Design the hand lever that works the quick-index pin of a dividing head. It stands out from the round head of a pinion shaft, 18 mm in diameter, which has an M8 thread cut straight across it. The lever swings through 67 degrees and moves the pin 6 mm by way of a pinion of 5.1 mm pitch radius.

Fingers push near its end with up to 25 N. A spring washer drags on the shaft all the time, so the lever needs enough reach to feel light.

The body's side is 7 mm from the lever's centre line, and on the other side a second lever passes at 9 mm. A grease nipple stands in the sweep, so stay within 70 mm of the shaft's axis. With the pin home, the lever points toward the index plate, which is closer still and allows a 10 mm lever only 48 mm. Hands will be oily, and coolant splashes the area. The yearly quantity is 1,500.

This is a plain finger lever with a light load, so it is turned complete from free-cutting steel bar and blackened.

The handle is 34 mm long. With the head's 9 mm radius, its end is 43 mm from the shaft's axis and gains 43 / 5.1 = 8.4 times at the pin. That is 5 mm inside the 48 mm allowed by the index plate, and well inside the 70 mm allowed by the nipple. It swells from 9.5 to 10 mm in diameter, which leaves 2 mm to the body and 4 mm to the other lever. The outer end has a 1.5 mm chamfer for the fingers.

The M8 stud reaches 12 mm into the 18 mm head. Next to the shoulder it is relieved to 6.4 mm over 2.5 mm, so the thread can't bind before the shoulder seats. This neck is the weakest section. At its inner end, 25 N acts on 36.5 mm, giving 912 / 25.7 mm³ = 35 MPa. Thread lock keeps the stud from working loose.

CAD program (FreeCAD, mm):

```python
"""Direct lever. Its shoulder is at z = 0, 9 mm from the shaft's axis, and the handle points to +Z."""

import FreeCAD as App
import Part
from FreeCAD import Vector

EDGE = 0.5
LEVER_STUD = 12
LEVER_RELIEF = 2.5
LEVER_NECK = 0.8
LEVER_EDGE = 1.5
DIRECT_STUD = 8
DIRECT_LEVER_L = 34


def section(*corners):
    """Half section about Z; a corner is (diameter, z) or (diameter, z, chamfer)."""
    points = [Vector(d / 2, 0, z) for d, z, *_ in corners]
    outline = []
    for i, (d, z, *size) in enumerate(corners):
        corner = points[i]
        if size:
            for neighbour in (points[i - 1], points[(i + 1) % len(points)]):
                direction = (neighbour - corner).normalize()
                outline.append(corner + direction * size[0])
        else:
            outline.append(corner)
    return Part.Face(Part.makePolygon(outline + outline[:1]))


stud = DIRECT_STUD
length = DIRECT_LEVER_L

neck = LEVER_NECK * stud
profile = section((0, -LEVER_STUD), (stud, -LEVER_STUD, EDGE), (stud, -LEVER_RELIEF), (neck, -LEVER_RELIEF), (neck, 0), (stud + 1.5, 0),
                  (stud + 2, length, LEVER_EDGE), (0, length))
handle = profile.revolve(Vector(0, 0, 0), Vector(0, 0, -1), 360)

result = handle
Part.show(result)
```
